Two of these discs, nested, part ultra-pure gas from the actuator of a normally closed valve. Heights run from the body's clamping ledge.

- Fit a recess 18.6 mm across. The ledge is flat from 16.8 mm outward.
- Both rims are clamped together between 17.2 and 18.0 mm across with 5 kN; inside the valve, this is the only seal to the room.
- A button, 10 mm across with a 42 mm crown radius, presses them on a ring seat 6.0 to 6.9 mm across, level with the ledge.
- When the button rises 0.6 mm they must follow unaided, even over vacuum, and open a ring passage of about 9 mm2.
- The relief above them slopes at 13 degrees, from 17 mm across in to 10.4 mm.
- Nitrogen, argon, silane, NF3; up to 10.3 bar; -10 to 60 C; one million cycles wanted.
- 10,000 a year, at low cost.

The disc has to be spring and seal in one, so it is a shallow dome with a flat rim and no hole. I blank and crown it from 301 spring strip, then heat-set and electropolish it. A cobalt alloy would last longer but costs more.

The outside is 18.5 mm, 0.1 mm under the recess. The dome starts at 17.2 mm, where the clamp begins, so the clamped band stays flat. It rises 0.55 mm, which leaves about 0.5 mm over the seat: π x 6 x 0.5 gives about 9 mm2. Its edge slopes at about 7 degrees, below the 13 degree relief.

Each ply is 0.08 mm thick. Two such plies bend with a quarter of the stiffness of one 0.16 mm sheet. A 1.5 mm radius blends dome into rim, without a sharp crease. Peak stress is estimated at 665 MPa; the life is still to be tested.

The part in CadQuery (millimetres):

```python
"""Diaphragm."""

import math
import cadquery as cq

PLAY = 0.1  # on the diameter, off whatever slides
PILOT_D = 18.6
DIAPHRAGM_D = PILOT_D - PLAY
FOIL = 0.08
DOME_D, DOME_H, DOME_BLEND = 17.2, 0.55, 1.5  # the free dome, and the radius into its flat rim
low = 0
high = FOIL

slope = 2 * math.atan(2 * DOME_H / DOME_D)
toe_x = DOME_D / 2 - DOME_BLEND * math.sin(slope)
toe_h = DOME_BLEND * (1 - math.cos(slope))
dome_r = toe_x / math.sin(slope)
# halfway along the dome's arc, from the crown to the toe
mid_x = dome_r * math.sin(slope / 2)
mid_h = DOME_H - dome_r * (1 - math.cos(slope / 2))

diaphragm = (
    cq.Workplane("XZ")
    .moveTo(DIAPHRAGM_D / 2, low)
    .lineTo(DOME_D / 2, low)
    .tangentArcPoint((toe_x, low + toe_h), relative=False)
    .tangentArcPoint((0, low + DOME_H), relative=False)
    .lineTo(0, high + DOME_H)
    .threePointArc((mid_x, high + mid_h), (toe_x, high + toe_h))
    .tangentArcPoint((DOME_D / 2, high), relative=False)
    .lineTo(DIAPHRAGM_D / 2, high)
    .close()
    .revolve(360, (0, 0, 0), (0, 1, 0))
)

result = diaphragm
```
